If an oven's control fails, a limiter cuts the heat and must then be reset by hand; this part holds the limiter's switch on an upright steel partition in the electrical bay. The switch is a 70 g case, 36 mm deep from the partition, 44 wide and 30 high, with its tabs underneath. An M10 neck, 8 mm long, rises from the middle of its top and takes a nut 5 mm high and 16 across flats, and the reset button stands in the neck. The neck's axis is to lie 24 mm from the partition, with the button upward, where a finger coming through the side hatch can press it with some 20 N. A heat sink begins 45 mm to the front of that axis. Yearly need: 1,200.

The switch hangs under a small shelf by its own neck, so the button points up and the tabs stay free below. The shelf is an angle of 1.5 mm DC01, laser cut, folded once, welded to the partition and powder coated.

Neck and nut set the thickness: 8 mm less a 5 mm nut leaves 3 mm at most, and 1.5 mm sheet lets the thread pass right through the nut. It is also strong enough. A press of 20 N on the button gives 20 x 21 / (44 x 1.5² / 6) = 25 MPa at the fold.

The arm reaches 40 mm out and is 44 mm wide, as wide as the case. Its 10.5 mm hole lies 24 mm from the partition. There the case can't spin while its nut is tightened, because its corners swing on a radius of 27 mm and meet the partition. The welded leg, 25 mm high, turns up, away from the case.

The model, in CadQuery:

```python
"""Thermostat bracket."""

import cadquery as cq

FRAME_T = 1.5
PARTITION_X = 161  # its face toward the electrical bay
CUTOUT_X = 137
CUTOUT_CASE = (36, 44, 30)
CUTOUT_NECK = 10

# bent sheet, the inside radius is FRAME_T
bracket = (
    cq.Workplane("XZ")
    .moveTo(-40, 0)
    .lineTo(-2 * FRAME_T, 0)
    .tangentArcPoint((0, 2 * FRAME_T), relative=False)
    .lineTo(0, 25)
    .lineTo(-FRAME_T, 25)
    .lineTo(-FRAME_T, 2 * FRAME_T)
    .tangentArcPoint((-2 * FRAME_T, FRAME_T), relative=False)
    .lineTo(-40, FRAME_T)
    .close()
    .extrude(CUTOUT_CASE[1] / 2, both=True)
)

bracket = (
    bracket.faces("<Z")
    .workplane(origin=(CUTOUT_X - PARTITION_X, 0, 0))
    .hole(CUTOUT_NECK + 0.5)
)

result = bracket
```
